A servo reads its output angle with a potentiometer, and this small coupling joins the two without any play. Datum: the common axis, with z up from the mouth of the gear's keyway.
- Output gear: keyway 7.36 x 2.76 mm, corner radius 0.7, 1.9 mm deep, with a 3.2 mm hole in its roof. A round pocket of 6.2 mm on the same axis widens its middle to the same depth.
- Potentiometer blade: a 3 mm round shaft with two flats, 1.5 mm thick between them; each flat is 2.6 mm wide. It comes from below and ends at z 1.9.
- A bearing lies 0.2 mm below the mouth and stays there.

It turns up to ±95° and carries only the potentiometer's friction. Expect grease and vibration. We build 30,000 servos a year with one in each.

Zero play means a spring grip on the blade, so the part is a closed clip in acetal, which flexes repeatedly and slides well.

It measures 7.4 x 2.8 x 1.9 mm, 0.04 mm over the keyway each way, and is held by its ends. The middle stands free in the round pocket, where the two 0.7 mm cheeks can bend.

The slot is 6.0 x 1.4 mm, 0.1 mm narrower than the blade, so each cheek moves 0.05 mm. As a beam fixed at both ends and loaded at its centre, a cheek presses with 192 x 2,800 x 0.054 x 0.05 / 6³ = 7 N, and with more because the blade's flat spreads the load over 2.6 mm.

Chamfers of 0.3 mm lead the clip into the gear and the blade into the slot. The slot's width is the one size to watch, since it sets the grip.

The part in OpenSCAD (millimetres):

```openscad
/* Drive insert. Held by its ends; its two cheeks spring onto the potentiometer's blade with about 10 N each, so the feedback has no play. */

$fn = 96;

inside_r = 0.4;
lead_in = 0.3;
insert_l = 7.4;
insert_h = 1.9;
cheek_t = 0.7;
cheek_grip = 0.1;  // the insert's slot is this much narrower than the potentiometer's blade
pot_blade_t = 1.5;
insert_w = pot_blade_t - cheek_grip + 2 * cheek_t;
eps = 0.01;

// Hull of the children set at the corner centres of an l x w rectangle with corner radius r
module hull_corners(l, w, r) {
    hull()
        for (x = [-1, 1], y = [-1, 1])
            translate([x * (l / 2 - r), y * (w / 2 - r), 0])
                children();
}

module body() {
    hull_corners(insert_l, insert_w, cheek_t) {
        cylinder(h = insert_h - lead_in, r = cheek_t);
        cylinder(h = insert_h, r = cheek_t - lead_in);
    }
}

module slot() {
    slot_l = insert_l - 2 * cheek_t;
    slot_w = insert_w - 2 * cheek_t;

    hull_corners(slot_l, slot_w, inside_r)
        translate([0, 0, -eps])
            cylinder(h = insert_h + 2 * eps, r = inside_r);

    // lead-in for the blade
    hull_corners(slot_l, slot_w, inside_r)
        translate([0, 0, -eps])
            cylinder(h = lead_in + eps, r1 = inside_r + lead_in + eps, r2 = inside_r);
}

difference() {
    body();
    slot();
}
```
